- The weather cover of a four-wheeled outdoor robot; 100 a year. It is seen by everybody.
- Datums: ground, and the centre between the wheels (x sideways, y forward).
- Hull top: 400 mm up, 496 × 830 mm. Eight posts of 18 mm square stand on it at x ±226, y ±65 and ±270, and carry the cover.
- Tyres: 300 mm diameter, 104 wide, centred at x ±295, y ±220.
- A camera mast, 216 × 124 mm, rises through the cover at y −108. A sheet-metal tower round it stands on the cover, 488 mm up, on screws at (±133, −150) and (±110, 5).
- A lidar on a 100 mm round stand comes through at y 250.
- At the rear: two aerials at (±100, −346), a satellite aerial between them, and a stop button 436 mm up.
- Three status lamps on each side, between the tyres, 296 to 346 mm up.
- The mast takes the camera's loads. Sun, rain, leaning hands.

A shell of this size at 100 a year suits vacuum forming: one mould, and the router cuts every edge and hole. ASA stands up to sun. I start from 5 mm sheet and count on 3.2 mm after the draw.

Forming asks for draft and soft edges, so the walls lean 3° and the outer edges have a 7 mm radius. The roof falls at 28° to both sides from the flat seat at 488 mm, which sheds rain.

The opening in the seat is 240 × 170 mm, so the cover can be lowered over the mast with 12 mm to spare at each side. The lidar's hole is 108 mm, with room for a rubber ring.

Along the sides the skirt ends 344 mm up, 44 mm above the tyres. Between them a tab hangs down to 264 mm for the lamps; its tapered edges stay 49 mm from the tyres.

The model, in CadQuery:

```python
"""Deck."""

from math import atan2, cos, degrees, radians, sin
import cadquery as cq

TRACK = 590
PAN_Y = -108
HULL_TOP = 397
TOP_T = 3
LIDAR_Y = 250
DECK_W, DECK_L, DECK_END_W, DECK_SIDE_L = 271, 429, 211, 378  # from the centre, at the eaves
EAVE_Z, END_EAVE_Z, SEAT_Z, FORM_Z = 427, 411, 488, 230
DECK_WALL = 3.2
DECK_R = 7
CREASE_R = 2.4
DECK_DRAFT = 3
SHOULDER, BONNET, HUMP_SLOPE, HUMP_Y = 28, 5, 45, (-219, 67)  # slopes of the sides, the front and the hump; ends of the hump
PLINTH_W, PLINTH_Y, PLINTH_Z, PLINTH_SLOPE = 149, -397, 455, 8
SKIRT_Z, END_SKIRT_Z, TAB_Z, TAB_W, TAB_ROOT_W = 344, 363, 264, 54, 130
LIP_W, LIP_Z, LIP_SLOPE, TAB_LIP_Z, TAB_LIP_W = 291, 362, 58, 283, 38  # the flare round the wheel arches
LAMP_BARS = [(346, 74, 62), (321, 52, 40), (296, 27, 15)]
SEAT_OPENING = (240, 170)
LIDAR_HOLE = 108
AERIAL_X = 100
AERIAL_Y = -346
STOP_Z = 436
TOWER_BOLTS = [(133, -150), (110, 5)]
CLEAR = {2: 2.4, 3: 3.4, 4: 4.5, 5: 5.5, 6: 6.6, 8: 9}


def mirrored(half):
    """A closed outline from the points of its right half."""
    return [*half, *[(-u, v) for u, v in half[::-1]]]


def drill(part, places, d, depth, above=0):
    """Cuts holes that run along -z of their places, from a little above them."""
    for place in places:
        part = part.cut(cq.Workplane(place).workplane(offset=above).circle(d / 2).extrude(-depth))
    return part


def facet(point, azimuth, slope):
    """The plane through a point that falls by slope toward the azimuth (0 is +x, 90 is +y); its normal points out and its x is level."""
    a, s = radians(azimuth), radians(slope)
    return cq.Plane(cq.Vector(*point), cq.Vector(-sin(a), cos(a), 0), cq.Vector(cos(a) * sin(s), sin(a) * sin(s), cos(s)))


def on(plane, x=None, y=None, z=None):
    """The place on a plane that has the two coordinates given."""
    known, normal = [x, y, z], plane.zDir.toTuple()
    k = known.index(None)
    known[k] = (plane.zDir.dot(plane.origin) - sum(n * v for n, v in zip(normal, known) if v is not None)) / normal[k]
    return cq.Plane(cq.Vector(*known), plane.xDir, plane.zDir)


def faceted(planes, low, radius, inset):
    """The solid behind all planes and above low, with rounded edges; an inset gives the room inside it."""
    body = cq.Solid.makeBox(1200, 1200, 380, cq.Vector(-600, -600, low))
    for plane in planes:
        normal = plane.zDir
        point = plane.origin - normal * radius
        halves = body.split(cq.Face.makePlane(4000, 4000, point, normal)).Solids()
        body = min(halves, key=lambda s: (s.Center() - point).dot(normal))
    hollow = body.shell([], radius - inset)
    outside = max(hollow.Shells(), key=lambda s: s.Area())
    return cq.Workplane(obj=cq.Solid.makeSolid(outside))


TOP_Z = HULL_TOP + TOP_T


def drafted(plan):
    """The walls through a plan, taken anticlockwise at the height of the eaves."""
    return [facet((*a, EAVE_Z), degrees(atan2(a[0] - b[0], b[1] - a[1])), 90 - DECK_DRAFT) for a, b in zip(plan, plan[1:] + plan[:1])]


END_SLOPE = degrees(atan2(EAVE_Z - END_EAVE_Z, DECK_L - DECK_SIDE_L))
DECK_PLAN = mirrored([(DECK_END_W, -DECK_L), (DECK_W, -DECK_SIDE_L), (DECK_W, DECK_SIDE_L), (DECK_END_W, DECK_L)])
SKIRT_EDGE = [(TAB_W, TAB_Z), (TAB_ROOT_W, SKIRT_Z), (DECK_SIDE_L + 6, SKIRT_Z), (DECK_L - 3, END_SKIRT_Z), (DECK_L + 30, END_SKIRT_Z)]
SHOULDERS = [facet((DECK_W, 0, EAVE_Z), 0, SHOULDER), facet((-DECK_W, 0, EAVE_Z), 180, SHOULDER)]
BONNET_TOP, PLINTH_TOP = facet((0, DECK_SIDE_L, EAVE_Z), 90, BONNET), facet((0, PLINTH_Y, PLINTH_Z), -90, PLINTH_SLOPE)
SKIRTS = [facet((DECK_W, 0, EAVE_Z), 0, 90 - DECK_DRAFT), facet((-DECK_W, 0, EAVE_Z), 180, 90 - DECK_DRAFT)]  # right and left, for the lamps
PLINTH_END = facet((0, PLINTH_Y, EAVE_Z), -90, 90 - DECK_DRAFT)
LENS_SEATS = [on(skirt, y=0, z=z) for skirt in SKIRTS for z, *_ in LAMP_BARS]
AERIALS = [facet(on(PLINTH_TOP, s * AERIAL_X, AERIAL_Y).origin.toTuple(), 0, 0) for s in (-1, 1)]
DOME_SEAT, STOP_SEAT = on(PLINTH_TOP, 0, AERIAL_Y), on(PLINTH_END, 0, z=STOP_Z)
TOWER_SCREWS = [facet((s * x, y, SEAT_Z), 0, 0) for s in (-1, 1) for x, y in TOWER_BOLTS]


def deck_form(inset):
    """The deck's skin as one solid (inset 0), or the room under it."""
    ends = [facet((0, s * DECK_L, END_EAVE_Z), s * 90, END_SLOPE) for s in (-1, 1)]
    hump = mirrored([(DECK_W - 16, HUMP_Y[0]), (DECK_W - 16, LIDAR_Y)])
    plinth = mirrored([(PLINTH_W, PLINTH_Y), (PLINTH_W, HUMP_Y[0] + 30)])
    arch = drafted([(240, -20), (LIP_W - 6, -20), (LIP_W - 6, DECK_SIDE_L - 8), (240, DECK_SIDE_L + 4)])
    chin = drafted([(240, -90), (LIP_W - 7, -90), (LIP_W - 7, 90), (240, 90)])
    lip = (
        faceted([*arch, facet((DECK_W + 3, 0, LIP_Z), 0, LIP_SLOPE), facet((DECK_W + 7, TAB_LIP_W, TAB_LIP_Z), -20, 77)], FORM_Z, DECK_R, inset)
        .union(faceted([*chin, facet((DECK_W + 7, 0, TAB_LIP_Z), 0, LIP_SLOPE)], FORM_Z, DECK_R, inset))
    )
    lip = lip.union(lip.mirror("XZ"))
    lips = lip.solids().add(lip.rotate((0, 0, 0), (0, 0, 1), 180).solids())
    return (
        faceted([*drafted(DECK_PLAN), *SHOULDERS, *ends, BONNET_TOP], FORM_Z, DECK_R, inset)
        .union(faceted([*drafted(hump), facet((0, HUMP_Y[1], SEAT_Z), 90, HUMP_SLOPE), *SHOULDERS, facet((0, 0, SEAT_Z), 0, 0)], TOP_Z, DECK_R, inset))
        .union(faceted([*drafted(plinth), PLINTH_TOP], TOP_Z, DECK_R, inset))
        .union(lips)
    )


def deck_openings():
    seat = cq.Workplane("XY", origin=(0, PAN_Y, EAVE_Z)).rect(*SEAT_OPENING).extrude(SEAT_Z - EAVE_Z).edges("|Z").fillet(12)
    lidar = cq.Workplane("XY", origin=(0, LIDAR_Y, EAVE_Z)).circle(LIDAR_HOLE / 2).extrude(SEAT_Z - EAVE_Z)
    return seat, lidar


def creases(body):
    """The edges at which two faces meet in a hollow."""
    hollows = []
    for edge in body.Edges():
        middle = edge.positionAt(0.5)
        normals = [face.normalAt(middle) for face in edge.ancestors(body, "Face").Faces()]
        a, b = normals[0], normals[-1]
        if degrees(a.getAngle(b)) > 3 and body.isInside(middle + (a - b).normalized() * 0.3):
            hollows.append(edge)
    return hollows


# a flat floor just under the tabs, for the creases to end on
floor = cq.Workplane("XY", origin=(0, 0, TAB_Z - 2)).rect(1200, 1200).extrude(-100)
skin = deck_form(0).cut(floor).solids()
soft = [e for e in creases(skin.val()) if e.positionAt(0.5).y < HUMP_Y[0] + 20 or e.positionAt(0.5).z < EAVE_Z]
deck = skin.newObject(soft).fillet(CREASE_R)
deck = deck.cut(deck_form(DECK_WALL))
deck = deck.cut(
    cq.Workplane("YZ")
    .polyline(mirrored([(DECK_L + 30, FORM_Z - 30), *SKIRT_EDGE[::-1]]))
    .close()
    .extrude(TRACK, both=True)
)
for opening in deck_openings():
    deck = deck.cut(opening)
deck = drill(deck, LENS_SEATS, 10, DECK_WALL + 2, above=1)
deck = drill(deck, AERIALS, 16.5, DECK_WALL + 5, above=2)
deck = drill(deck, [DOME_SEAT], 12.5, DECK_WALL + 2, above=1)
deck = drill(deck, [STOP_SEAT], 16.25, DECK_WALL + 2, above=1)
deck = drill(deck, TOWER_SCREWS, CLEAR[5], DECK_WALL + 1)

result = deck
```
